A cylinder's rod end is bolted to the back of a carriage plate, and it has to stand off the plate so that the rod runs true. Fill that gap.

From the plate's back, the rod's axis is 12 mm away. The rod end is a spherical one: its ball is 14 wide with flat faces of 13 mm diameter, and the housing round it is 10.4 wide. An M10 bolt goes through ball, gap and plate and is tightened hard. The housing must still tilt about 10 degrees either way to take up misalignment. The rod pushes with up to 264 N, and a hard landing can bring 1700 N along it. Yearly need: 300.

The gap is 12 less half the ball's width, so the spacer is 5 mm long. It is a plain sleeve turned from free-cutting steel, clamped by the bolt that is there anyway.

The outside diameter is the real choice. It should be wider than the ball's 13 mm face, to spread the clamping force on the plate, but the housing has to tilt past it. Between the ball's face and the housing's face there is 7 − 5.2 = 1.8 mm. With an 18 mm spacer, the housing touches its edge at about 1.8/9, or 11 degrees, which is enough. A 24 mm one would stop it near 9. In a hard landing the joint pries about the spacer's edge with 1700 × 12/8.5 = 2.4 kN, far below the clamping force of an M10.

The bore is 10.5, an easy fit on the M10. Both outer edges are broken by 0.5, and it is zinc-plated.

The model, in FreeCAD:

```python
"""Upper rod spacer."""

import FreeCAD as App
import Part
from FreeCAD import Vector

BEAM_THICK = 18
GUIDE_HEIGHT = 42
BOTTOM_CYLINDER_X = -48
EYE_WIDTH = 14
SPACER_D = 18
BLOCK_X = -BEAM_THICK - GUIDE_HEIGHT


def sleeve_profile(inside, outside, length, edge=0.5):
    return [(inside, 0), (outside - 2 * edge, 0), (outside, edge), (outside, length - edge), (outside - 2 * edge, length), (inside, length)]


def spacer_profile(thread, length):
    return sleeve_profile(thread + 0.5, SPACER_D, length)


rod_gap = lambda x: x - EYE_WIDTH / 2 - BLOCK_X
UPPER_ROD_SPACER_PROFILE = spacer_profile(10, rod_gap(BOTTOM_CYLINDER_X))
profile = UPPER_ROD_SPACER_PROFILE

points = [Vector(d / 2, 0, z) for d, z in profile]
face = Part.Face(Part.makePolygon(points + points[:1]))
piece = face.revolve(Vector(0, 0, 0), Vector(0, 0, 1), 360)

result = piece
Part.show(result)
```
